Two upright 16 mm guide rods, tapped M6 in their tops, need a tie that keeps them 78 mm apart, stops the rising carriage and carries a rope pulley, on 3,000 laboratory evaporators a year. From the point midway between the rod tops (x right, y back, z up, in mm), the pulley's axle runs front to back at x = -41, z = -28, with the 48 mm pulley centred at y = 30 on a 10 mm shoulder with an M5 thread behind it; the rope puts 174 N on it, downward. The carriage's bearing blocks, 50 mm wide, strike the tie from below round each rod, but its other parts rise past it between x = -23 and 28, back to y = 45, with a cable behind; a moving housing leaves room for x = ±70, y = -11 to 90 and z up to 8.

The tie must join the rods without crossing the carriage's path. It is therefore a frame that is open at the front and runs round behind: two legs over the rods, 60 mm apart, and a bar that closes it 74.5 mm back, which leaves 29.5 mm for the cable.

It is cut and bent from 3 mm S355 and zinc plated. With the M6 screw heads it stands 6.3 mm above the rods, under the 8 mm limit. Each leg covers 20 mm or more of a bearing block's width, so the rise ends on both sides at once.

The pulley hangs on a tab 22 mm wide, bent down from the same sheet, with a relief slot beside the bend. Its 174 N acts 23 mm behind the edge of the rod's top, where the leg is 38 mm wide: 174 x 23 / 57 = 70 MPa, a fifth of the steel's yield.

The tab's hole is 5.3 mm, the close clearance for the axle's M5 thread. A 5 mm hole would leave the thread less than 0.03 mm before zinc and cutting tolerance, so it might not go through. The axle's 6 mm shoulder still seats on the hole's rim.

The part in build123d (millimetres):

```python
"""Rod tie. Joins the rods' tops round the back of the carriage, ends the rise, and carries the top pulley on a tab.

Drawn in the whole evaporator's coordinates: the point midway between the rod tops is at (0, 114.5, 445).
"""

from math import radians, tan
from build123d import *

UP = (0, 0, 1)
CUT = Mode.SUBTRACT


def slope(length, angle):
    return length * tan(radians(angle))


def grid(xs, ys):
    return [(x, y) for x in xs for y in ys]


def front(y):
    """The upright plane at depth y, facing the user."""
    return Plane.XZ.offset(-y)


def facing(point, way):
    return Plane(origin=point, z_dir=way).location


PULLEY_R = 22
HOIST_X = -63
HOIST_Y = 144.5
COLUMN_FRONT = 87
SKIN = 2.5
PLATE_Y, PLATE_T = COLUMN_FRONT + SKIN, 6  # carriage plate
PLATE_BACK = PLATE_Y + PLATE_T
ROD_TOP = 445
ROD_Y = PLATE_BACK + 19
RODS = grid((-39, 39), (ROD_Y,))
TOP_PULLEY = (HOIST_X + PULLEY_R, HOIST_Y, ROD_TOP - PULLEY_R - 6)
AXLE_L = 10
TAB_Y = HOIST_Y + AXLE_L / 2
STEEL_T = 3


def outline(points):
    """A face through points: (x, y, R) rounds that corner, (x, y, xm, ym) arrives by an arc through (xm, ym)."""
    with BuildSketch(mode=Mode.PRIVATE) as sketch:
        with BuildLine():
            for a, b in zip(points, points[1:] + points[:1]):
                ThreePointArc(a[:2], b[2:], b[:2]) if len(b) == 4 else Line(a[:2], b[:2])
        make_face()
        for x, y, radius in (p for p in points if len(p) == 3):
            fillet(sketch.vertices().sort_by_distance((x, y, 0))[0], radius)
    face = sketch.sketch.face()
    return face if face.normal_at().Z > 0 else -face


def prism(shape, z0, z1, taper=0, plane=Plane.XY, mode=Mode.ADD):
    face = plane.offset(z0) * (outline(shape) if isinstance(shape, list) else shape)
    extrude(face if z1 > z0 else -face, abs(z1 - z0), taper=taper, mode=mode)


def posts(points, d, z0, z1, taper=0, plane=Plane.XY, mode=Mode.ADD):
    """Round bosses of diameter d at z0, narrowing by their draft toward z1."""
    h = abs(z1 - z0)
    post = Solid.make_cone(d / 2, d / 2 - slope(h, taper), h) if taper else Solid.make_cylinder(d / 2, h)
    add([facing(plane.from_local_coords((x, y, z0)), plane.z_dir * (z1 - z0)) * post for x, y in points], mode=mode)


def bores(points, d, z0, z1, taper=0, plane=Plane.XY):
    posts(points, d, z0, z1, taper, plane, CUT)


def strip(path, t, radii):
    """The section of a bent sheet: it lies to the left of its path, with these inside radii."""
    points, near, far = [Vector(*p) for p in path], [], []
    ways = [(b - a).normalized() for a, b in zip(points, points[1:])]
    for p, a, b, r in zip(points, ways[:1] + ways, ways + ways[-1:], [0, *radii, 0]):
        q, left = p + Vector(UP).cross(a + b) * t / (1 + a.dot(b)), a.cross(b).Z > 0
        near.append((p.X, p.Y, r + t * left) if r else (p.X, p.Y))
        far.append((q.X, q.Y, r + t * (not left)) if r else (q.X, q.Y))
    return near + far[::-1]


(x, _, z), top, nose = TOP_PULLEY, ROD_TOP + STEEL_T, ROD_Y - 10
with BuildPart() as tie:
    prism([(x - 27, nose, 5), (x + 11, nose, 3), (x + 11, 141), (x - 14, 141, 1.4), (x - 14, 189, 3), (30, 189, 5), (30, nose, 3),
           (50, nose, 5), (50, 201, 8), (x - 27, 201, 8)], ROD_TOP, top)
    prism(strip([(ROD_Y, ROD_TOP), (TAB_Y, ROD_TOP), (TAB_Y, z - 8)], STEEL_T, [STEEL_T]), x - 11, x + 11, plane=Plane.YZ)
    bores(RODS, 6.6, ROD_TOP, top)
    bores([(x, z)], 5.3, 0, -STEEL_T, plane=front(TAB_Y))  # clears the axle's M5 thread, and seats its 6 mm shoulder

result = tie.part
```
